- Keeps the inner rings of two spindle bearings apart in a grinder.
- Bearings: angular contact, 30 x 55 x 13, bought as matched pairs. Their light preload is ground into the rings.
- Spindle: 30 across. The bearings' seat leaves 20 between the two inner rings. An M30 x 1.5 nut clamps rings and spacer against a shoulder.
- Round it, and standing still, is a second spacer between the outer rings: bore 48, also 20 long.
- Speed: 3,450 rpm.
- The clamped stack must not bend the spindle or change the preload.
- Two pairs in each machine, so 600 spacers a year.

The matched bearings keep their preload only if both spacers of a pair are exactly as long as each other. So the ends of this ring and of its outer partner are ground in one setting, to 20. That also makes the faces parallel, and a tight nut doesn't bend the spindle.

The bore is 30.05, free enough to slide on without steering the rings. Outside it measures 37: it bears on the inner rings only and stays 5.5 clear of the outer spacer, which stands still. The wall is then about 3.5, which gives a bearing face of some 366 mm². At a clamping force of 5 kN that is only 14 N/mm², so the ring hardly shortens.

It is turned from C45, the same round shape throughout, which also keeps it in balance.

The part in build123d (millimetres):

```python
"""Inner spacer."""

from build123d import *

SPINDLE_D = 30
SPACER_L = 20


def outline(plane, points):
    """A closed sketch through (u, v) or (u, v, corner radius)."""
    with BuildSketch() as sketch:
        Polygon(*[p[:2] for p in points], align=None)
        for u, v, radius in [p for p in points if len(p) == 3 and p[2]]:
            fillet(sketch.vertices().sort_by_distance((u, v, 0))[0], radius)
    return plane * sketch.face()


def turned(profile, mode=Mode.ADD):
    """Revolves (diameter, z) or (diameter, z, corner radius) about Z."""
    revolve(outline(Plane.XZ, [(p[0] / 2, *p[1:]) for p in profile]), Axis.Z, mode=mode)


INNER_SPACER = (SPINDLE_D + 0.05, 37)


def make_turned(*profile):
    with BuildPart() as part:
        turned(profile)
    return part.part


def make_tube(bore, d, length):
    return make_turned((bore, 0), (d, 0), (d, length), (bore, length))


result = make_tube(*INNER_SPACER, SPACER_L)
```
